We need 100,000 undersides a year for an indoor toy quadcopter that may fall 1 m (0.24 J); measure from its centre on the level seam, x forward, z up. Four 6 mm motors at (±23.5, ±23.5) end at z -9.1, each with two 0.6 mm leads running inward and a soft foot with a 3.1 mm neck below; on each pod the upper half hangs two straps with 3.95 mm windows, sills at z -1.5 and inner faces 5.65 mm from the motor's axis, and outside it a guard peg, 3.5 x 1.5 x 2 mm, plugs in. The upper half's round nose boss, centred on the seam and 9.7 mm across at its back at x 14.4, drops into the front. The board's underside is at z -0.8, with bosses above it for 1.4 mm screws with 2.7 mm heads, 21.5 mm out on the diagonals, and 2.44 mm light pipes 17 mm out, heads resting at z -3.4; a 4.7 g cell, 25 x 17 x 7 mm, slides in by hand from behind to x 13.2, underside at z -9.15, beside a switch with 2 mm travel at the left waist.

Almost everything under the seam hangs on this piece, and the cell must come out by hand. It is moulded in ABS with 0.95 mm walls, and every window, port and barb lies where the mould halves meet, so no slides are needed.

The bay is 18.1 mm wide inside at its floor, 0.55 mm clear at each side of the cell. A 0.8 mm catch on a tongue 8 mm wide locks the cell. The tongue runs out behind the bay for a finger, and a 12 x 13 mm window lets a thumb push.

Each cup surrounds a motor's end, with a duct for its leads, two cooling windows and a 3.2 mm hole for the foot's neck. Barbs reach 0.3 mm into the straps' windows, with a sloped lead-in above and a square ledge below. An eyelet 2.1 mm deep takes the guard's peg. Four posts carry the board and seat the screw heads.

The model, in build123d:

```python
"""Lower shell. x runs forward, y to the left and z up from the feet's soles, so the brief's datum, the seam, lies at z = 17.8."""

import math
from functools import cache
from build123d import *

MOTOR_PITCH = 47
MOTOR_REACH = MOTOR_PITCH / math.sqrt(2)
SEAM = 17.8
WALL = 0.95
DRAFT = 1.5
FINE_DRAFT = 1
SHUT_DRAFT = 3  # of edges along which the mould's halves shut on each other
ROOT_ROUND = 0.3
CORNER_ROUND = 0.5  # half a wall, in the corners between walls
ARMS = {"front left": 45, "rear left": 135, "rear right": 225, "front right": 315}
WAIST = 15.3
ARM_ROWS = ((21, 5.35), (28, 4.5), (33, 4.3))  # distance from the centre, half width on the seam
CROWN = 27.7
CROWN_FALL = 0.21
CROWN_ROUND = 6
DOME_FULLNESS = 2.3
BELLY_DEPTH = 5.6
BELLY_RISE = 0.07
BELLY_FULLNESS = 2.9
POD_BLEND = 0.9
NOSE_FACE = 16.5
NOSE_BACK = 14.4
NOSE_D = 9.3
NOSE_TAPER = 5
NOSE_PLAY = 0.15
BARREL_D = 10.8
BARREL_BOTTOM_D = 9.1
BARREL_BOTTOM = 11.6
LEAD_IN = 0.4
CUP_D = 8.2
CUP_BOTTOM = 4.6
CUP_FLOOR = CUP_BOTTOM + WALL
CUP_ROUND = 0.3
CUP_PLAY = 0.25
CUP_WINDOW_W = 4.4
CUP_LEDGE_R = 3.25  # set in from the barrel's bore by the mould's shut-off
DUCT_END = 6.5
DUCT_W = 3.9
DUCT_TOP = 14.5
DUCT_ROUND = 1.4
DUCT_BLEND = 2
EYELET_END = 8.3
EYELET_W = 6.2
EYELET_H = 2.1
EYELET_BAR = 1.15
EYELET_ROUNDS = (0.8, 0.3)  # outside, inside
LATCH_R = 6.6
LATCH_INNER_R = LATCH_R - WALL
LATCH_BOTTOM = 15.2
LATCH_SILL = 16.3
BARB_W = 3.5  # on the seam
BARB_GRIP = 0.3
BARB_R = LATCH_INNER_R + BARB_GRIP
BARB_LAND = 0.3
BARB_PLAY = 0.15
BARB_LEDGE = LATCH_SILL + BARB_PLAY
BAY_BOTTOM = 7.7
BAY_FRONT = 14.7
BAY_REAR = -16.9  # at the floor
BAY_WIDTH = 20
CHEEK_SPAN = 28
CHEEK_FRONT = 8.8
CHEEK_REAR = -7.4
BAY_ROUND = 0.5
NOOK_ROUND = 0.8  # between bay and cheek
WELL_ROUND = 0.4  # in the cheeks
CHEEK_BLEND = 3
GUIDE_TOP = 12.8
TONGUE_W = 8
TONGUE_ROOT = -1.5
TONGUE_END = -20.5
TONGUE_SLOT = 1.2
THUMB_WINDOW = (12, 13)
THUMB_WINDOW_X = 7
CATCH_H = 0.8
CATCH_LAND = 0.9
CATCH_RAMP = 3
CATCH_PLAY = 0.15
SCREW_AT = 21.5
SCREW_SEAT = 15.7
POST_D = 4.4
SCREW_HOLE_D = 1.7
HEAD_HOLE_D = 3
BOARD_T = 0.8
BOARD_Z = SEAM - BOARD_T
LED_AT = 17
LIGHT_HOLE_D = 2.4
LIGHT_SEAT = 14.4
PIPE_HEAD = (3.2, 1.5)  # diameter, height
LIGHT_SLOT_AT = (17.7, 4.2, 16.9)  # along the arm, inner side across it, top
LIGHT_SLOT_W = 1.5
MOTOR_D = 6
MOTOR_L = 17
MOTOR_FACE = 25.7
MOTOR_END = MOTOR_FACE - MOTOR_L
FOOT_NECK_D = 3.1
FOOT_PLAY = 0.1
CELL = (25, 17, 7)
CELL_FRONT = 13.2
CELL_REAR = CELL_FRONT - CELL[0]
CELL_Z = BAY_BOTTOM + WALL
SWITCH = (8.5, 3.5, 3.7)
SWITCH_Y = 11.1
SWITCH_Z = BOARD_Z - SWITCH[2] / 2
SWITCH_PLAY = 0.3
LEVER = (2, 4, 1.5)  # width, stand-out, height
LEVER_PLAY = 0.5
SWITCH_TRAVEL = 2
STANDING = (Align.CENTER, Align.CENTER, Align.MIN)
HANGING = (Align.CENTER, Align.CENTER, Align.MAX)
ON_ITS_BASE = (Align.CENTER, Align.MIN)
MOUTH_PLANE = Plane(Location((BAY_REAR, 0, BAY_BOTTOM), (0, 90 - SHUT_DRAFT, 0)))


def on_arms(distance, z=0):
    """One place on each arm, with x pointing outward."""
    return [Rot(0, 0, angle) * Pos(distance, 0, z) for angle in ARMS.values()]


def lean(height, angle=DRAFT):
    return height * math.tan(math.radians(angle))


def ridge_height(side, radius):
    """How far the arms' ridges stand above (1) or below (-1) the seam."""
    crown, fall = (CROWN - SEAM, CROWN_FALL) if side > 0 else (BELLY_DEPTH, BELLY_RISE)
    return crown - fall * (math.hypot(radius, CROWN_ROUND) - CROWN_ROUND)


def spread(radius):
    """The seam is the curve x^2 - y^2 = spread: a hyperbola from arm to arm, eased to the arms' widths."""
    rows = [(WAIST, WAIST**2), *((r, 2 * half * math.sqrt(r**2 - half**2)) for r, half in ARM_ROWS)]
    return sum(value * math.prod((radius - other) / (r - other) for other, _ in rows if other != r) for r, value in rows)


@cache
def skin(side, inset=0):
    """The X-shaped body above (1) or below (-1) the seam; with inset, the room inside a wall that thick."""
    fullness = DOME_FULLNESS if side > 0 else BELLY_FULLNESS
    skirt = 15 ** (1 / (1 - fullness))  # leaves 3 to 5 degrees of draft at the seam
    outward, rows, steps = Vector(1, 1).normalized(), 12, 12

    def height(p):
        across = (p.X**2 - p.Y**2) / spread(p.length)
        arch = (1 - (1 - skirt**fullness) * across**2) ** (1 / fullness)
        return ridge_height(side, p.length) * (arch - skirt) / (1 - skirt)

    def section(row):
        """Points from an arm's ridge down to the seam: row 0 runs from the crown to the waist, the last through the motor's axis."""
        ridge = outward * MOTOR_REACH * row / rows
        middle = (WAIST + (MOTOR_PITCH - WAIST) * row / rows) / 2
        rim = Vector(middle, middle)
        for _ in range(40):
            rim = Vector(middle, middle) + Vector(1, -1) * spread(rim.length) / (4 * middle)
        for step in range(steps + 1):
            p = ridge + (rim - ridge) * math.sin(step / steps * math.pi / 2)
            slopes = [(height(p + d) - height(p - d)) / (2 * d.length) for d in (Vector(1e-4, 0), Vector(0, 1e-4))]
            inward = Vector(*slopes, -1 if step < steps else 0).normalized() * inset
            if row == rows:
                inward -= outward * inward.dot(outward)
            yield p + Vector(0, 0, height(p)) + inward

    grid = [list(section(row)) for row in range(rows + 1)]
    flank = Face.make_surface_from_array_of_points(grid, tol=0.002, max_deg=5)
    flanks = [flank, flank.mirror(Plane((0, 0, 0), z_dir=(1, -1, 0)))]
    corner = grid[-1][-1]
    chord = Edge.make_line(corner, (corner.Y, corner.X, 0))
    tip = Face(Wire([chord, *(f.edges().sort_by(Axis((0, 0, 0), outward))[-1] for f in flanks)]))
    rim = [chord, *(f.edges().sort_by(Axis.Z)[0] for f in flanks)]
    turns = (0, 90, 180, 270)
    sole = Face(Wire([edge.rotate(Axis.Z, turn) for turn in turns for edge in rim]))
    body = Solid(Shell([sole, *(face.rotate(Axis.Z, turn) for turn in turns for face in (tip, *flanks))])).fix()
    return (body if side > 0 else body.mirror(Plane.XY)).translate((0, 0, SEAM))


def roots(edges):
    """Of the edges that a new feature has made, those in which it meets the skin."""
    return edges.filter_by(lambda edge: abs(edge.center().Z - SEAM) > 0.1)


def barrel(end_d, end_z, inset=0):
    """Half of a pod's swelling middle, from the seam to end_z."""
    way = math.copysign(1, end_z - SEAM)
    with BuildPart() as part:
        with BuildSketch(Plane.XZ):
            with BuildLine():
                flank = TangentArc((BARREL_D / 2 - inset, SEAM), (end_d / 2 - inset, end_z), tangent=(-lean(1, 2), way))
                Polyline(flank @ 1, (0, end_z), (0, SEAM), flank @ 0)
            make_face()
        revolve(axis=Axis.Z)
    return part.part


def arm_end(side):
    """The drafted wall on which an arm's room ends at a pod, above (1) or below (-1) the seam, so that the mould's core draws past the barrel"""
    height = ridge_height(side, 0)
    with BuildPart() as wall:
        with Locations(Plane((0, 0, SEAM), z_dir=(0, 0, side))):
            Cone(BARREL_D / 2, BARREL_D / 2 + lean(height, FINE_DRAFT), height, align=STANDING)
    return wall.part


def eyelet():
    """The loop that takes a propeller guard's peg."""
    with BuildPart() as loop:
        with BuildSketch(Plane.XY.offset(SEAM)):
            RectangleRounded(EYELET_END, EYELET_W, EYELET_ROUNDS[0], align=(Align.MIN, Align.CENTER))
            RectangleRounded(EYELET_END - EYELET_BAR, EYELET_W - 2 * EYELET_BAR, EYELET_ROUNDS[1], align=(Align.MIN, Align.CENTER), mode=Mode.SUBTRACT)
        extrude(amount=-EYELET_H, taper=DRAFT)
    return loop.part


def bay():
    """The cell's bay, which widens into a cheek under each waist. Its walls lean back at the tail."""
    with BuildPart() as box:
        with BuildSketch(Plane.XY.offset(BAY_BOTTOM)):
            for rear, front, width in ((TONGUE_END, BAY_FRONT, BAY_WIDTH), (CHEEK_REAR, CHEEK_FRONT, CHEEK_SPAN)):
                with Locations(((front + rear) / 2, 0)):
                    Rectangle(front - rear, width)
        extrude(amount=SEAM - BAY_BOTTOM)
        draft(box.faces().filter_by(Plane.XY, reverse=True), Plane.XY.offset(BAY_BOTTOM), -FINE_DRAFT)
        split(bisect_by=MOUTH_PLANE)
        corners = box.edges().filter_by_position(Axis.Z, BAY_BOTTOM + WALL, SEAM - WALL)
        nooks = corners.sort_by_distance((0, 0, SEAM))[:4]
        fillet(corners - nooks, BAY_ROUND)
        fillet(nooks, NOOK_ROUND)
        fillet(box.edges().group_by(Axis.Z)[0], ROOT_ROUND)
    return box.part


def tub(rear, front, width):
    """The drafted room inside the walls of a box under the body."""
    with BuildPart() as room:
        with BuildSketch(Plane.XY.offset(CELL_Z)):
            with Locations(((front + rear) / 2, 0)):
                Rectangle(front - rear - 2 * WALL, width - 2 * WALL)
        extrude(amount=SEAM - CELL_Z)
        draft(room.faces().filter_by(Plane.XY, reverse=True), Plane.XY.offset(CELL_Z), -FINE_DRAFT)
    return room.part


def bay_room():
    """Open at the tail."""
    with BuildPart() as room:
        add(tub(TONGUE_END - 2 * WALL, BAY_FRONT, BAY_WIDTH))
        fillet(room.edges().filter_by_position(Axis.Z, 0, SEAM - WALL), CORNER_ROUND)
    return room.part


def switch_ribs():
    """Two ribs in the left cheek that back up the switch's body"""
    with BuildPart() as ribs:
        with BuildSketch(Plane.XY.offset(SWITCH_Z)):
            with Locations((0, CHEEK_SPAN / 2 - WALL / 4)), GridLocations(SWITCH[0] + 2 * SWITCH_PLAY + WALL, 0, 2, 1):
                Rectangle(WALL, (CHEEK_SPAN - BAY_WIDTH) / 2, align=(Align.CENTER, Align.MAX))
        extrude(amount=CELL_Z - WALL / 2 - SWITCH_Z, taper=-FINE_DRAFT)
    return ribs.part


def cheek_room():
    """The wells in the cheeks. The bay's side walls run on through them, as high as the switch allows, and guide the cell all the way"""
    with BuildPart() as room:
        add(tub(CHEEK_REAR, CHEEK_FRONT, CHEEK_SPAN))
        with BuildSketch(Plane.XY.offset(GUIDE_TOP)):
            Rectangle(2 * BAY_FRONT, BAY_WIDTH + 2 * lean(GUIDE_TOP - CELL_Z, FINE_DRAFT))
        extrude(amount=CELL_Z - WALL / 2 - GUIDE_TOP, taper=-FINE_DRAFT, mode=Mode.SUBTRACT)
        add(switch_ribs(), mode=Mode.SUBTRACT)
        fillet(room.edges().filter_by(lambda edge: edge.bounding_box().min.Z < CELL_Z + WALL), WELL_ROUND)
    return room.part


def cheek_blend():
    """The coves in which the cheeks' side walls run out into the belly."""
    top = SEAM - BELLY_DEPTH + 2 * WALL
    wall, toe = CHEEK_REAR - lean(top - CHEEK_BLEND - BAY_BOTTOM, FINE_DRAFT), top - 1.5 * CHEEK_BLEND
    with BuildPart() as cove:
        with BuildSketch(Plane.XZ.offset(CHEEK_SPAN / 2 - BAY_ROUND / 2)):
            with BuildLine():
                arc = TangentArc((wall + 0.05, toe), (wall - CHEEK_BLEND, top), tangent=(-lean(1, 4), 1))
                Polyline(arc @ 1, (wall - CHEEK_BLEND, top + WALL), (wall + WALL / 2, top + WALL), (wall + WALL / 2, toe), arc @ 0)
            make_face()
        extrude(amount=-WALL)
        mirror(about=Plane.XZ)
    return cove.part


def duct(inset):
    """The room in the wire duct on a cup's inner side."""
    with BuildPart() as part:
        with BuildSketch(Plane.XY.offset(CUP_BOTTOM + inset)):
            RectangleRounded(DUCT_END - inset, DUCT_W - 2 * inset, DUCT_ROUND - inset, align=(Align.MAX, Align.CENTER))
        extrude(amount=SEAM - CUP_BOTTOM - inset, taper=-FINE_DRAFT)
    return part.part


def cup():
    """The motor's cup, blended into its wire duct."""
    radius = CUP_D / 2 - lean(BARREL_BOTTOM - CUP_BOTTOM, FINE_DRAFT)
    with BuildPart() as part:
        with BuildSketch(Plane.XY.offset(CUP_BOTTOM)) as sole:
            Circle(radius)
            RectangleRounded(DUCT_END, DUCT_W, DUCT_ROUND, align=(Align.MAX, Align.CENTER))
            fillet(sole.vertices().filter_by_position(Axis.X, -radius, 0), DUCT_BLEND)
        extrude(amount=DUCT_TOP - CUP_BOTTOM, taper=-FINE_DRAFT)
        fillet(part.edges().group_by(Axis.Z)[0], CUP_ROUND)
    return part.part


def cup_windows():
    """Two slots through a cup's wall; the floor keeps a ledge in each."""
    with BuildPart() as windows:
        with BuildSketch(Plane.XZ):
            with Locations((0, BARREL_BOTTOM)):
                Trapezoid(CUP_WINDOW_W + 2 * lean(BARREL_BOTTOM, FINE_DRAFT), BARREL_BOTTOM, 90 - FINE_DRAFT, align=(Align.CENTER, Align.MAX))
        extrude(amount=CUP_D, both=True)
        Cylinder(CUP_LEDGE_R, CUP_FLOOR, align=STANDING, mode=Mode.SUBTRACT)
    return windows.part


def barb_band():
    """What lies between the barbs' drafted sides."""
    with BuildPart() as band:
        with BuildSketch(Plane.XZ):
            with Locations((0, SEAM)):
                Trapezoid(BARB_W, SEAM - LATCH_BOTTOM, 90 - SHUT_DRAFT, rotation=180, align=ON_ITS_BASE)
        extrude(amount=BARREL_D, both=True)
    return band.part


def barbs():
    """Each has a lead-in of 20 degrees above and a square ledge below; a screwdriver lifts the strap off it."""
    root, land = BARREL_D / 2 - WALL / 2, BARB_LEDGE + BARB_LAND
    with BuildPart() as pair:
        with BuildSketch(Plane.XZ):
            Polygon((root, BARB_LEDGE), (BARB_R, BARB_LEDGE), (BARB_R, land), (BARB_R - lean(SEAM - land, 20), SEAM), (root, SEAM), align=None)
        revolve(axis=Axis.Z)
        add(barb_band(), mode=Mode.INTERSECT)
    return pair.part


def cup_room():
    """The room in a lower pod, with the wire duct and the hole for the foot's neck."""
    bore, hole = (MOTOR_D + CUP_PLAY) / 2, (FOOT_NECK_D + FOOT_PLAY) / 2
    with BuildPart() as room:
        add(barrel(BARREL_BOTTOM_D, BARREL_BOTTOM, WALL))
        with Locations((0, 0, CUP_FLOOR)):
            Cone(*(bore + lean(z - MOTOR_END, FINE_DRAFT) for z in (CUP_FLOOR, BARREL_BOTTOM)), BARREL_BOTTOM - CUP_FLOOR, align=STANDING)
            Cone(hole, hole + ROOT_ROUND, ROOT_ROUND, align=HANGING)
        with Locations((0, 0, BARREL_BOTTOM)):
            Cone(bore, bore + LEAD_IN, LEAD_IN, align=HANGING)
        add(duct(WALL))
        with Locations((0, 0, CUP_BOTTOM)):
            Cylinder(hole, WALL, align=STANDING)
    return room.part


def nose_seat():
    """The half-round notch into which the nose boss drops."""
    with BuildPart() as seat:
        with Locations(Location((BAY_FRONT, 0, SEAM), (0, 90, 0))):
            Cylinder(NOSE_D / 2 + lean(NOSE_FACE - NOSE_BACK, NOSE_TAPER) + NOSE_PLAY, 2 * (NOSE_FACE - BAY_FRONT))
    return seat.part


def light_slots():
    """A slot in the flank of each rear arm, beside its light."""
    along, across, top = LIGHT_SLOT_AT
    with BuildPart() as slots:
        with BuildSketch(Plane(Rot(0, 0, ARMS["rear right"]) * Pos(along, across, top))):
            Rectangle(LIGHT_SLOT_W, 2 * LIGHT_SLOT_W, align=ON_ITS_BASE)
        extrude(amount=-BELLY_DEPTH, taper=-SHUT_DRAFT)
        mirror(about=Plane.XZ)
    return slots.part


def switch_port():
    """The notch in the left waist through which the switch's lever stands."""
    with BuildPart() as port:
        with BuildSketch(Plane.XZ.offset(-SWITCH_Y)):
            with Locations((0, SWITCH_Z - LEVER[2] / 2 - LEVER_PLAY)):
                Trapezoid(LEVER[0] + SWITCH_TRAVEL + 2 * LEVER_PLAY + lean(BELLY_DEPTH, SHUT_DRAFT), BELLY_DEPTH, 90 + SHUT_DRAFT, align=ON_ITS_BASE)
        extrude(amount=-WAIST / 2)
    return port.part


@cache
def make_lower_shell():
    pods, catch = on_arms(MOTOR_REACH), CELL_REAR - CATCH_PLAY
    with BuildPart() as room:
        add(skin(-1, WALL))
        with Locations(*pods):
            add(arm_end(-1), mode=Mode.SUBTRACT)
        fillet(roots(room.edges(Select.NEW)), ROOT_ROUND)
    with BuildPart() as shell:
        add(skin(-1))
        with Locations(*pods):
            add(barrel(BARREL_BOTTOM_D, BARREL_BOTTOM))
        flanks, barrels = [set(shell.faces().filter_by(kind).edges()) for kind in (GeomType.BSPLINE, GeomType.REVOLUTION)]
        fillet(flanks & barrels, POD_BLEND)
        add(bay())
        fillet(roots(shell.edges(Select.NEW)), CORNER_ROUND)
        add(cheek_blend())
        add(room.part, mode=Mode.SUBTRACT)
        add(cheek_room(), mode=Mode.SUBTRACT)
        add(switch_ribs())
        add(bay_room(), mode=Mode.SUBTRACT)
        with Locations(*pods):
            add(cup())
            add(barbs())
            add(eyelet())
            add(cup_windows(), mode=Mode.SUBTRACT)
            add(cup_room(), mode=Mode.SUBTRACT)
        add(nose_seat(), mode=Mode.SUBTRACT)
        add(light_slots(), mode=Mode.SUBTRACT)
        add(switch_port(), mode=Mode.SUBTRACT)
        # The square catch on a springy tongue locks the cell in. A finger presses the tongue's end down, and a thumb in the window slides the cell out
        with BuildSketch(Plane.XY.offset(BAY_BOTTOM)):
            with Locations((TONGUE_ROOT, 0)), GridLocations(0, TONGUE_W + TONGUE_SLOT, 1, 2):
                SlotOverall(TONGUE_ROOT - TONGUE_END, TONGUE_SLOT, align=(Align.MAX, Align.CENTER))
            with Locations((THUMB_WINDOW_X, 0)):
                RectangleRounded(*THUMB_WINDOW, 3 * WALL)
        extrude(amount=WALL, mode=Mode.SUBTRACT)
        with BuildSketch(Plane.XY.offset(BAY_BOTTOM)):
            with Locations((TONGUE_END, 0)):
                RectangleRounded(catch - TONGUE_END, TONGUE_W, 2 * WALL, align=(Align.MIN, Align.CENTER))
        extrude(amount=WALL)
        with BuildSketch(Plane.XZ):
            crest = catch - lean(CATCH_H, FINE_DRAFT)
            Polygon((crest - CATCH_LAND - CATCH_RAMP, CELL_Z), (catch, CELL_Z), (crest, CELL_Z + CATCH_H), (crest - CATCH_LAND, CELL_Z + CATCH_H), align=None)
        extrude(amount=TONGUE_W / 2, both=True)
        # Posts that carry the board and take the screws' heads
        post_h = ridge_height(-1, SCREW_AT) - BOARD_T - 0.75 * WALL
        with Locations(*on_arms(SCREW_AT, BOARD_Z)):
            Cone(POST_D / 2 + lean(post_h), POST_D / 2, post_h, align=HANGING)
            fillet(shell.edges(Select.NEW).filter_by(GeomType.BSPLINE), ROOT_ROUND)
            Cylinder(SCREW_HOLE_D / 2, BELLY_DEPTH, align=HANGING, mode=Mode.SUBTRACT)
        with Locations(*on_arms(SCREW_AT, SCREW_SEAT)):
            Cone(HEAD_HOLE_D / 2 + lean(BELLY_DEPTH), HEAD_HOLE_D / 2, BELLY_DEPTH, align=HANGING, mode=Mode.SUBTRACT)
        # Seats for the light pipes
        seat_h = LIGHT_SEAT - SEAM + ridge_height(-1, LED_AT) - WALL / 2
        with Locations(*on_arms(LED_AT, LIGHT_SEAT)):
            Cone(PIPE_HEAD[0] / 2 + lean(seat_h, 10), PIPE_HEAD[0] / 2, seat_h, align=HANGING)
            Cylinder(LIGHT_HOLE_D / 2, BELLY_DEPTH, align=HANGING, mode=Mode.SUBTRACT)
    return shell.part


result = make_lower_shell()
```
